- Carries the left front rotor of a folding drone; swings 117° rearward by hand between stops in the body.
- Datum: hinge axis; heights from the arm's underside, 31.8 mm above ground.
- Hinge: post 5.4 mm; washer top at 3.2; body rib at 10.1. A keyed cam, 7.7 mm wide, presses down with 22 N. Its two opposite noses are 0.85 high, 10° wide at the tip, flanks 32° per mm.
- Motor: 76.1 out, 5.7 forward, seat at 5.4; three M1.6 × 4 screws on a 10.6 circle; bell 16.6 wide.
- Hollow leg: 22° forward of the arm's line, 6.3 to 13.0 from the motor's axis, top at 2.7.
- A 1.1 mm cover closes the underside, its 1.4 mm screw 26 out.
- Light board 27 × 6 mm, 45.4 out, two 1.5 mm holes 23.2 apart.
- Five wires, up to 0.65 mm.
- Thrust 1.1 N, torque 10 N·mm.
- 50,000 yearly.

Wires must run inside and the arm must stay light, so it is a channel open downward, injection moulded in ABS with 1.1 mm walls. It is 10 mm wide and, with its cover, 11.1 high, stepping to a flat root that fits between washer and rib. Thrust bends it there with 1.1 × 66 = 73 N·mm, about 5 MPa.

The root ends in a 12.2 mm ring. On a ledge inside it are two pairs of grooves, 0.7 mm deep, each 8° beyond a stop. The cam thus rests on a flank and keeps pressing the arm home. A groove underneath leads the wires round the post, and the ring's wall is cut away where they rise. Near the ring the inner wall is 0.6 mm thicker, for the folded stop.

The motor sits on three bosses in a 17.5 mm pod. Its screws enter from below through wells and bear on 2.0 mm webs, leaving 2 mm of thread. Their pattern is turned 18° to clear the leg. Two 1.1 mm tongues reach down into the leg and give the cement its area.

The lug above the leg is cored from below, within the leg's outline, to 1.1 mm walls, with the tongues running up into it as ribs. Solid, it would be 3.9 mm thick, 3.5 times the walls, so it would sink, form voids and cool about 12 times as slowly. The pod's wall behind the core is 1.4 mm, so that the core can be drawn past the pod's foot. Where ribs, roof and pod meet, about 2 mm is left, as in the webs under the motor. The pilot hole in the boss for the cover's screw runs on to 10.0, which leaves the top wall its 1.1 mm. If it ended at 7.1, the boss would be solid above it and 3.5 mm across, and would sink the arm's top.

The model, in FreeCAD:

```python
"""Left front arm."""

import math
import FreeCAD as App
import Part
from FreeCAD import Vector

WALL = 1.1  # arm and cover
THIN = 1.0  # wall of the leg
DRAFT = 1.0
DEEP_DRAFT = 0.6  # the arm's side walls and the tongues
PILOT_D = 1.1
BOSS_D = 3.1
FOLD = 117
REACH, DOGLEG = 76.1, 5.7  # motor from the hinge, along and across the arm
FRONT_Z = 31.8  # underside of the arm
SEAT_H = 2.8
SHIM_T = 0.4
ROOT_Z = (SEAT_H + SHIM_T, 10.0)
RING_R = 6.1
BORE_D = 5.6
GROOVE_R, GROOVE_H = (3.75, 5.15), 6.2  # wire way in the ring, which the arm's cover floors
WIRE_EXIT, WIRE_EXIT_SPAN = 215, 36  # beside the heel on which thrust tips the ring
DETENT_R, DETENT_FLOOR, DETENT_LIFT = 4.05, 7.2, 0.7
DETENT_TIP, DETENT_SLOPE = 5, 32  # degrees: half the flat of a nose, and its helical flank per mm, a ramp of 28; greased
DETENT_OVER = 8  # each groove lies this far past its stop, so that the cam stays on the flank and presses the arm home
CAM_NOSE = 0.85
ARM_W, ARM_TOP = 10.0, 11.1
NECK_X, STEP_X, STEP_SKEW = 9.0, (18.2, 20.5, 22.8), 0.55
COVER_T = WALL
COVER_SCREW_X = 26.0
COVER_BOSS_H = 2.7
POD_R, POD_TOP_R, POD_H, CUP_R = 8.75, 8.45, 8.6, 7.5
POD_FLOOR, MOTOR_SEAT_H = (1.0, 2.0), 5.4
MOTOR_WEB = 2.0  # under each motor screw's head
WIRE_GAP_W, WIRE_GAP_H, WIRE_GAP_R = 4.4, 6.4, 7.1  # from the channel into the pod
ROOT_PAD = 0.6  # thickens the inner wall, which takes the folded stop, toward the ring
WIRE_CLAMP_X, WIRE_CLAMP_Z, WIRE_CLAMP_GAP = 14.0, 5.5, 0.5  # ribs of arm and cover pinch the wires ahead of the hinge
FRONT_PATTERN = -18  # the front motors' screws are turned to clear the leg
LEG_ANGLE, LEG_TOP_H = 22, 2.7
LEG_TOP, LEG_TIP = (6.3, 13.0, 10.0), (7.6, 12.0, 5.6)  # inner face, outer face, width
TONGUE_Y, TONGUE_T, TONGUE_H = 2.3, 1.1, -5.0
LIGHT_X = 45.4
LIGHT_BOARD_T = 0.8
LIGHT_BOARD_H = 3.4
LIGHT_PEG_X = 11.6
BELL_R = 8.3
MOTOR_SCREW_R = 5.3

ORIGIN = Vector(0, 0, 0)
X_AXIS, Y_AXIS, Z_AXIS = Vector(1, 0, 0), Vector(0, 1, 0), Vector(0, 0, 1)


def tan(degrees):
    return math.tan(math.radians(degrees))


def polar(r, degrees):
    return r * math.cos(math.radians(degrees)), r * math.sin(math.radians(degrees))


def outline(corners, z=0.0, inset=0.0):
    """A closed wire at height z through corners (x, y, radius), moved inward by inset."""
    points = [Vector(c[0], c[1], z) for c in corners]
    count = len(points)
    sense = math.copysign(1, sum(points[i - 1].cross(points[i]).z for i in range(count)))
    ends = []
    for i, corner in enumerate(corners):
        a = (points[i] - points[i - 1]).normalize()
        b = (points[(i + 1) % count] - points[i]).normalize()
        bend = math.atan2(a.cross(b).z, a.dot(b))
        point = points[i] + Vector(-a.y - b.y, a.x + b.x, 0) * (sense * inset / (1 + a.dot(b)))
        if len(corner) > 2 and corner[2]:
            r = max(corner[2] - inset * math.copysign(1, bend * sense), 0.2)
            back = r * math.tan(abs(bend) / 2)
            middle = point + (b - a).normalize() * (r / math.cos(bend / 2) - r)
            ends.append((point - a * back, middle, point + b * back))
        else:
            ends.append((point,))
    edges = []
    for here, after in zip(ends, ends[1:] + ends[:1]):
        if len(here) == 3:
            edges.append(Part.Arc(*here).toShape())
        edges.append(Part.LineSegment(here[-1], after[0]).toShape())
    return Part.Wire(edges)


def upright(corners, y=0.0):
    """A closed wire through corners (x, z, radius), standing across the Y axis at y."""
    return outline(corners, -y).rotated(ORIGIN, X_AXIS, 90)


def tiers(corners, *levels):
    """A straight-sided loft of one outline through levels (z, inset)."""
    return Part.makeLoft([outline(corners, z, inset) for z, inset in levels], True, True)


def prism(corners, z0, z1, draft):
    """The outline at z0, drawn to z1 and narrowing by draft."""
    return tiers(corners, (z0, 0), (z1, abs(z1 - z0) * tan(draft)))


def block(x0, x1, y0, y1, z0, z1, draft):
    return prism([(x0, y0), (x1, y0), (x1, y1), (x0, y1)], z0, z1, draft)


def peg(x, y, z0, z1, d, draft=0.0):
    """An upright round of diameter d at z0, widening toward z1 by draft."""
    length = abs(z1 - z0)
    base = Vector(x, y, min(z0, z1))
    if not draft:
        return Part.makeCylinder(d / 2, length, base)
    r0, r1 = d / 2, d / 2 + length * tan(draft)
    if z1 < z0:
        r0, r1 = r1, r0
    return Part.makeCone(r0, r1, length, base)


def lathe(corners, x=0.0, y=0.0):
    """A profile (r, z, radius) revolved about the upright through x, y."""
    return Part.Face(upright(corners)).revolve(ORIGIN, Z_AXIS, 360).translated(Vector(x, y, 0))


def pilot(x, y, z0, z1):
    """Pilot hole of a tapping screw that enters at z0, with its lead-in."""
    return lathe([(0, z0 - 0.2), (0.75, z0 - 0.2), (0.75, z0), (PILOT_D / 2, z0 + 0.25), (PILOT_D / 2, z1), (0, z1)], x, y)


def stepped(profile, y0=-0.5, y1=12):
    """A side profile of the arm, drawn across it; profile(skew) gives its corners (x, z)."""
    wires = [upright(profile(-STEP_SKEW * (y - DOGLEG)), y) for y in (y0, y1)]
    return Part.makeLoft(wires, True, True)


def under_arm(lift, low=-20, x0=-40, x1=130):
    """All that lies under the arm's stepped underside, raised by lift."""
    return stepped(lambda s: [
        (x0, low), (x1, low), (x1, lift),
        (STEP_X[2] + s + 0.3 * lift, lift),
        (STEP_X[0] + s + 0.3 * lift, ROOT_Z[0] + lift),
        (x0, ROOT_Z[0] + lift)])


def arm_plan():
    inner, outer = DOGLEG - ARM_W / 2, DOGLEG + ARM_W / 2
    return [(0, inner), (REACH - 5, inner), (REACH - 5, outer), (NECK_X, outer, 6), (-2.6, 5.0)]


def arm_bar(inset):
    end = REACH - 10.4 - 0.4 * inset
    side = stepped(lambda s: [
        (-8, -2), (REACH, -2),
        (REACH, POD_H - 0.3 - inset), (end + 4.2, POD_H - 0.3 - inset),
        (end, ARM_TOP - inset), (STEP_X[1] + s + 0.3 * inset, ARM_TOP - inset),
        (STEP_X[0] + s + 0.3 * inset, ROOT_Z[1] - inset), (-8, ROOT_Z[1] - inset)])
    return tiers(arm_plan(), (-1, inset - 2 * tan(DEEP_DRAFT)), (13, inset + 12 * tan(DEEP_DRAFT))).common(side)


def channel(inset=WALL):
    room = arm_bar(inset)
    room = room.cut(peg(0, 0, 13, -2, 2 * (DETENT_R + inset - 0.05), -DEEP_DRAFT))
    room = room.cut(peg(REACH, DOGLEG, 13, -2, 2 * (POD_R + inset - 0.05), -DEEP_DRAFT))
    wall = DOGLEG - ARM_W / 2 + inset + 0.1
    return room.cut(prism([(-10, -5), (20, -5), (20, wall - 0.2), (8, wall + ROOT_PAD), (1.6, wall + ROOT_PAD), (1.6, 15), (-10, 15)], 14, -3, DEEP_DRAFT))


def wire_groove():
    return lathe([(GROOVE_R[0], 0), (GROOVE_R[1], 0), (GROOVE_R[1], GROOVE_H), (GROOVE_R[0], GROOVE_H, 0.3)])


def wire_exit():
    """The ring's outer wall is cut away here, from the groove up."""
    profile = Part.Face(upright([(DETENT_R + 1.1, 2), (8, 2), (8, 11), (DETENT_R + 0.96, 11)]))
    return profile.revolve(ORIGIN, Z_AXIS, WIRE_EXIT_SPAN).rotated(ORIGIN, Z_AXIS, WIRE_EXIT - WIRE_EXIT_SPAN / 2)


def wire_gap():
    return block(REACH - 11.5, REACH - WIRE_GAP_R + 0.1, DOGLEG - WIRE_GAP_W / 2 - 0.1, DOGLEG + WIRE_GAP_W / 2 + 0.1, -1, WIRE_GAP_H, DRAFT)


def wire_clamp(root, half):
    """The arm's rib, out to its root."""
    return block(WIRE_CLAMP_X - 0.5, WIRE_CLAMP_X + 0.5, DOGLEG - half, DOGLEG + half, WIRE_CLAMP_Z + WIRE_CLAMP_GAP / 2, root, -DRAFT)


def motor_screws():
    return [polar(MOTOR_SCREW_R, a + FRONT_PATTERN) for a in (0, 120, 240)]


def ramps(low, d):
    """A pair of grooves for the cam's two noses, out to the diameter d."""
    fans = []
    for h in (0, CAM_NOSE):
        a = DETENT_TIP + DETENT_SLOPE * h
        fans.append(outline([polar(1.8, -a), polar(5.4, -a), polar(5.4, a), polar(1.8, a)], low + h))
    nose = Part.makeLoft(fans, True, True).common(peg(0, 0, low - 1, low + 2, d))
    return [nose, nose.rotated(ORIGIN, Z_AXIS, 180)]


LEG = App.Placement(Vector(REACH, DOGLEG, 0), App.Rotation(Z_AXIS, LEG_ANGLE)).toMatrix()


def leg_section(z, inset=0.0):
    share = (LEG_TOP_H - z) / (LEG_TOP_H + FRONT_Z)
    inner, outer, width = [a + (b - a) * share for a, b in zip(LEG_TOP, LEG_TIP)]
    half, bevel = width / 2, width * 0.16
    return outline([(inner, -half, 0.7), (outer - bevel, -half, 0.8), (outer, bevel - half, 0.8), (outer, half - bevel, 0.8), (outer - bevel, half, 0.8), (inner, half, 0.7)], z, inset)


def leg_taper(z0, z1, inset=0.0):
    return Part.makeLoft([leg_section(z, inset) for z in (z0, z1)], True, True)


def lug(inset=0.0):
    """The lug above the leg; moved inward by inset, it runs on below its foot."""
    top = [(5, -2.6, 0.7), (7.6, -2.6, 0.8), (8.3, -1.9, 0.8), (8.3, 1.9, 0.8), (7.6, 2.6, 0.8), (5, 2.6, 0.7)]
    return Part.makeLoft([
        leg_section(LEG_TOP_H, inset).translated(Vector(0, 0, -0.5 * inset)),
        leg_section(LEG_TOP_H, inset + 0.05).translated(Vector(0, 0, 1.3 - 0.45 * inset)),
        outline(top, POD_H - 0.2 - 0.75 * inset, 0.7 * inset)], True, True)


def lug_cores():
    """What hollows the lug from below, clear of the pod's foot; the ribs left between run on as the tongues."""
    room = lug(WALL).cut(peg(0, 0, 1, POD_H, 2 * POD_R + 0.1, DEEP_DRAFT))
    near, far = TONGUE_Y - TONGUE_T / 2, TONGUE_Y + TONGUE_T / 2
    return [room.common(block(5, 15, y0, y1, LEG_TOP_H - 1, POD_H, DEEP_DRAFT)) for y0, y1 in ((-9, -far), (-near, near), (far, 9))]


def arm():
    screws = [(REACH + x, DOGLEG + y) for x, y in motor_screws()]
    pegs = [LIGHT_X - LIGHT_PEG_X, LIGHT_X + LIGHT_PEG_X]
    board_top = LIGHT_BOARD_H + LIGHT_BOARD_T

    part = arm_bar(0)
    part = part.makeChamfer(0.55, [e for e in part.Edges if e.Length > 30 and e.CenterOfMass.z > ROOT_Z[1] + 0.3])
    part = part.cut(under_arm(COVER_T))
    part = part.fuse(lathe([(0, ROOT_Z[0] + COVER_T), (RING_R, ROOT_Z[0] + COVER_T), (RING_R - 0.11, ROOT_Z[1]), (0, ROOT_Z[1])]))
    part = part.fuse(lathe([(0, 0), (POD_R, 0, 0.3), (POD_R, COVER_T), (POD_TOP_R, POD_H), (0, POD_H)], REACH, DOGLEG))

    # lug for the leg
    part = part.fuse(lug().transformed(LEG))
    part = part.cut([core.transformed(LEG) for core in lug_cores()])

    part = part.cut(peg(REACH, DOGLEG, POD_H, 14, 2 * BELL_R + 0.9, DRAFT))
    part = part.cut(channel())
    part = part.cut(peg(REACH, DOGLEG, POD_FLOOR[1], POD_H + 1, 2 * CUP_R - 0.25, DRAFT))
    part = part.cut(peg(REACH, DOGLEG, POD_FLOOR[0], -1, 2 * CUP_R + 0.2, 5))
    part = part.fuse([peg(x, y, MOTOR_SEAT_H, POD_FLOOR[0] + 0.5, 5.3, DRAFT) for x, y in screws])
    part = part.fuse(lathe([(0, 0.3), (2.9, 0.3, 0.3), (3.2, 1.5), (0, 1.5)], REACH, DOGLEG))

    # the two tongues that enter the leg
    inside = leg_taper(LEG_TOP_H + 0.5, TONGUE_H, THIN + 0.06).cut(peg(0, 0, 0.5, 5, 2 * CUP_R + 1))
    inside = inside.common(block(7.9, 20, -9, 9, 4, -9, DEEP_DRAFT))
    for y in (TONGUE_Y, -TONGUE_Y):
        tongue = inside.common(block(LEG_TOP[0], 14, y - TONGUE_T / 2, y + TONGUE_T / 2, LEG_TOP_H + 1, TONGUE_H - 1, DEEP_DRAFT))
        part = part.fuse(tongue.transformed(LEG))

    part = part.cut([lathe([(0, -1), (1.75, -1), (1.7, MOTOR_SEAT_H - MOTOR_WEB), (0.9, MOTOR_SEAT_H - MOTOR_WEB), (0.9, MOTOR_SEAT_H + 1), (0, MOTOR_SEAT_H + 1)], x, y) for x, y in screws])
    part = part.cut(wire_gap())
    part = part.fuse(wire_clamp(ROOT_Z[1] - WALL / 2, ARM_W / 2 - WALL / 2))

    # boss for the cover's screw and pegs for the light board
    part = part.fuse(peg(COVER_SCREW_X, DOGLEG, COVER_BOSS_H, ARM_TOP - 0.6, BOSS_D + 0.2, DRAFT))
    part = part.fuse([lathe([(0, LIGHT_BOARD_H + 0.1), (0.45, LIGHT_BOARD_H + 0.1), (0.63, LIGHT_BOARD_H + 0.3), (0.63, board_top), (1.2, board_top), (1.3, ARM_TOP - 0.6), (0, ARM_TOP - 0.6)], x, DOGLEG) for x in pegs])
    part = part.cut(pilot(COVER_SCREW_X, DOGLEG, COVER_BOSS_H, ARM_TOP - WALL))  # up to the top wall, so that the boss is nowhere solid

    # ring: bore, detent and wire way
    land = DETENT_FLOOR + DETENT_LIFT
    part = part.cut(lathe([(0, 2), (BORE_D / 2 + 0.05, 2), (BORE_D / 2 - 0.02, land), (DETENT_R, land), (DETENT_R + 0.05, 11), (0, 11)]))
    for angle in (-DETENT_OVER, FOLD + DETENT_OVER):
        part = part.cut([groove.rotated(ORIGIN, Z_AXIS, angle) for groove in ramps(DETENT_FLOOR, 2 * DETENT_R)])
    part = part.cut([wire_groove(), wire_exit()])
    return part.removeSplitter()


result = arm().mirror(ORIGIN, Y_AXIS)
Part.show(result)
```
